Behind the front cover of a mine robot, one panel carries the parts that sense or sound through the cover's openings. It lies wholly inside the closed body, where light alloy is allowed.

From the body's centre line (x) and a line 2 mm above the underside of its chin (y), in mm:

- Fixing: M4 threads in the body's front face at (±163, 72) and (±178, 203).
- Gas sensors, M16 × 1, thread 9 long, nut 3 high: (±144, 128) and (±149, 184).
- Antennas, M12 × 1: (±92, 90). Microphone, M12 × 1: (58, 132).
- Speaker: centre (0, 103), M4 screws at x ±43; its lead leaves from the middle of its back.
- Keep clear of the cover's bosses, 11 across, at (±176, 158), and of the seal, whose inner edge runs from x ±170.6 at y 58 to ±187.8 at y 214.
- Load: 0.35 kg of devices. 100 a year.

Everything mounts in one plane, so a flat laser-cut sheet is enough and needs no tool. I use 3 mm aluminium 5052: the load is only 0.35 kg, and the alloy doesn't rust in damp air. With a 3 mm nut, the sensors' 9 mm threads still have 3 mm to spare.

The outline is a broad U. Its lower part spans the body from y 58 to 146 and holds speaker, antennas and microphone. Two arms rise to y 214 for the upper sensors and screws, and the middle between them stays open. The sides follow the seal's inner edge. They draw in to about x 166 beside the cover's bosses, which leaves some 4 mm there.

Holes for threaded bodies are 0.5 mm over size, 16.5 and 12.5 mm, and those for M4 screws are 4.5 mm. A 20 mm hole behind the speaker lets its lead through.

The model, in FreeCAD:

```python
"""Sensor panel."""

import math

import FreeCAD as App
import Part
from FreeCAD import Vector

SCREW = {3: (0.5, 3.4, 5.5, 6.2), 4: (0.7, 4.5, 7, 8), 5: (0.8, 5.5, 8.5, 9.5), 6: (1, 6.6, 10, 11), 8: (1.25, 9, 13, 15), 10: (1.5, 11, 16, 18), 16: (1.5, 17.5, 24, 26)}
PANEL_PLAY = 0.5
GRILLE_Y = 103
SENSOR_PANEL = [(170, 58, 4), (174, 96, 4), (165, 130, 8), (167, 174, 4), (184, 184, 4), (186, 214, 4), (126, 214, 4), (126, 146, 6)]
SENSOR_PANEL_T, SENSOR_PANEL_SCREWS = 3, [(163, 72), (178, 203)]
GAS_SENSORS, GAS_THREAD = [(144, 128), (149, 184)], 16  # M16 x 1
ANTENNA_AT, MICROPHONE_AT, STUD_THREAD, SPEAKER_EARS = (92, 90), (58, 132), 12, 43  # M12 x 1


def outline(corners):
    """A polygon whose corners (x, y, radius) are rounded."""
    points = [Vector(x, y, 0) for x, y, _ in corners]
    arcs = []
    for i, (x, y, radius) in enumerate(corners):
        corner = points[i]
        back = (points[i - 1] - corner).normalize()
        ahead = (points[(i + 1) % len(points)] - corner).normalize()
        half_angle = back.getAngle(ahead) / 2
        reach = radius / math.tan(half_angle)
        middle = (back + ahead).normalize() * (radius / math.sin(half_angle) - radius)
        arcs.append((corner + back * reach, corner + middle, corner + ahead * reach))
    edges = []
    for i, (start, middle, end) in enumerate(arcs):
        edges.append(Part.LineSegment(arcs[i - 1][2], start).toShape())
        edges.append(Part.Arc(start, middle, end).toShape())
    return Part.Face(Part.Wire(edges))


def mirrored(half):
    return [*half, *[(-x, *rest) for x, *rest in reversed(half)]]


def rods(d, low, high, places):
    return [Part.makeCylinder(d / 2, high - low, Vector(x, y, low)) for x, y in places]


SPEAKER_SCREWS, STUDS = [(s * SPEAKER_EARS, GRILLE_Y) for s in (-1, 1)], [*mirrored([ANTENNA_AT]), MICROPHONE_AT]

panel = outline(mirrored(SENSOR_PANEL)).extrude(Vector(0, 0, SENSOR_PANEL_T))
panel = panel.cut([
    *rods(SCREW[4][1], 0, SENSOR_PANEL_T, mirrored(SENSOR_PANEL_SCREWS)),
    *rods(GAS_THREAD + PANEL_PLAY, 0, SENSOR_PANEL_T, mirrored(GAS_SENSORS)),
    *rods(STUD_THREAD + PANEL_PLAY, 0, SENSOR_PANEL_T, STUDS),
    *rods(SCREW[4][1], 0, SENSOR_PANEL_T, SPEAKER_SCREWS),
    *rods(20, 0, SENSOR_PANEL_T, [(0, GRILLE_Y)]),
])

result = panel
Part.show(result)
```
